Datum: x from the centre line, y forward of the axle, z from the robot's body floor.
- Carries the electronics, 1.2 kg, and the controls behind a rear hatch. It slides in from the rear.
- Units, as centre and screw pitch (M3): (-42, -125), 98 x 110; (-48, -12), 86 x 66; (0, 70), 100 x 46; (58, -125) and (58, -12), each 54 x 80.
- Floor threads, M3: (±94, -215), (±94, 96).
- Controls face the rear at y -235: four with 16 mm necks at x ±45, z 22 and 51.
- The hatch's four ball studs need 10 mm grommet holes at x ±76, z 14 and 60. Its lock, at x 0, z 23, turns a cam 30 x 12 mm, which reaches from x -6 to 24 when level.
- A 200 N push on the hatch reaches the four studs.
- Room: x ±103 at the rear, y up to 132.
- 3,000 a year.

Boards and controls are wired to each other, so one sheet carries both and the wiring needs no separate panel. A single bend turns the tray's rear end up into a control panel, 180 mm wide and 70 mm high.

The push on the hatch settles the steel and its thickness. The studs' mean height is 37 mm, so 200 N shared evenly by them makes 7.4 N m at the bend. In 1.5 mm sheet, 180 mm wide, that is 110 MPa, below DC01's yield of at least 140. A push level with the upper studs, at 60 mm, is worse: it makes 12 N m and 178 MPa at the bend, and 218 MPa at z 17, where the slot and holes leave 105 mm of width. DC01 may stay bent there, so the sheet is HC300LA, which yields at 300 MPa or more and still takes the 2 mm bend radius and the clinched standoffs. In 1 mm even this steel would yield, as z 17 would see 491 MPa.

The flat part is 202 mm wide and passes the 206 mm space at the rear. Twenty holes take self-clinching standoffs, so units are screwed on from above. Four 4 mm holes meet the floor's threads.

The panel has four 16.2 mm holes for the controls, four 10 mm holes for grommets and a 34 x 14 mm slot, which the lock's cam passes only when level. The part is laser cut, bent once and zinc plated.

CAD program (CadQuery, mm):

```python
"""Electronics tray. It is screwed down and cabled while the frame is open. Its upright end is the service panel behind the hatch.
Here z is measured from the ground: the top of the body floor, the brief's datum, lies at z = 224."""

import cadquery as cq

LOCK_Z = 247
HATCH_STUD_X = 76
HATCH_STUD_Z = (238, 284)
BUTTON_HOLE = 16
FLOOR_Z = 33
FLOOR_T = 4
POST_L = 124
DECK_T = 5
GAP_POST_L = 55
FLOOR_TOP = FLOOR_Z + FLOOR_T
DECK_Z = FLOOR_TOP + POST_L
DECK_TOP = DECK_Z + DECK_T
BODY_FLOOR_T, BEND_R = 3, 2
BODY_FLOOR_Z = DECK_TOP + GAP_POST_L
BODY_FLOOR_TOP = BODY_FLOOR_Z + BODY_FLOOR_T
SIDES = (1, -1)


def both(*points):
    """Points at +x and at -x."""
    return [(s * p[0], *p[1:]) for s in SIDES for p in points]


def four(x, y):
    return both((x, y), (x, -y))


THIN_T = 1.5  # HC300LA sheet: DC01 may stay bent after a push high on the hatch
GROMMET_HOLE = 10
TRAY_HALF, TRAY_Y, TRAY_SCREWS = 101, (-235, 104), both((94, -215), (94, 96))
SERVICE_HALF = 90
SERVICE_TOP = 294
SWITCH_X = 45
SWITCH_Z = (246, 275)
CONTROL_BOARD = ((-48, -12), (96, 76), (86, 66))
DOOR_BOARD = ((0, 70), (110, 56), (100, 46))
COMPUTER = ((-42, -125), (108, 120), (98, 110))
CONVERTERS = [((58, -125), (64, 90), (54, 80)), ((58, -12), (64, 90), (54, 80))]


def screw_points(unit):
    (x, y), _, (px, py) = unit
    return [(x + u, y + v) for u, v in four(px / 2, py / 2)]


HATCH_STUDS = both(*[(HATCH_STUD_X, z) for z in HATCH_STUD_Z])
CLINCH_HOLE = {3: 4.2, 4: 5.4, 5: 6.4}

TRAY_UNITS = [COMPUTER, CONTROL_BOARD, DOOR_BOARD, *CONVERTERS]
TRAY_STANDOFFS = [p for unit in TRAY_UNITS for p in screw_points(unit)]
PANEL_SWITCHES = both(*[(SWITCH_X, z) for z in SWITCH_Z])

(rear, front), root = TRAY_Y, TRAY_Y[0] + 6

plate = (
    cq.Workplane("XY", origin=(0, (root + front) / 2, BODY_FLOOR_TOP))
    .rect(2 * TRAY_HALF, front - root)
    .extrude(THIN_T)
    .edges("|Z")
    .fillet(5)
    .copyWorkplane(cq.Workplane("XY", origin=(0, 0, BODY_FLOOR_TOP)))
    .pushPoints(TRAY_STANDOFFS)
    .circle(CLINCH_HOLE[3] / 2)
    .cutThruAll()
    .copyWorkplane(cq.Workplane("XY", origin=(0, 0, BODY_FLOOR_TOP)))
    .pushPoints(TRAY_SCREWS)
    .circle(4 / 2)
    .cutThruAll()
)

outer_r = BEND_R + THIN_T
panel = (
    cq.Workplane("YZ", origin=(-SERVICE_HALF, 0, 0))
    .moveTo(rear, SERVICE_TOP)
    .lineTo(rear, BODY_FLOOR_TOP + outer_r)
    .tangentArcPoint((outer_r, -outer_r))
    .lineTo(root, BODY_FLOOR_TOP)
    .lineTo(root, BODY_FLOOR_TOP + THIN_T)
    .lineTo(rear + outer_r, BODY_FLOOR_TOP + THIN_T)
    .tangentArcPoint((-BEND_R, BEND_R))
    .lineTo(rear + THIN_T, SERVICE_TOP)
    .close()
    .extrude(2 * SERVICE_HALF)
)

service = cq.Workplane("XZ", origin=(0, rear, 0))
stud_holes = service.pushPoints(HATCH_STUDS).circle(GROMMET_HOLE / 2).extrude(3, both=True)
switch_holes = service.pushPoints(PANEL_SWITCHES).circle((BUTTON_HOLE + 0.2) / 2).extrude(3, both=True)
# the lock's cam passes here when it lies level
cam_slot = (
    cq.Workplane("XZ", origin=(9, rear, LOCK_Z))
    .rect(34, 14)
    .extrude(3, both=True)
    .edges("|Y")
    .fillet(2)
)

tray = plate.union(panel.cut(stud_holes).cut(switch_holes).cut(cam_slot), clean=True)

result = tray
```
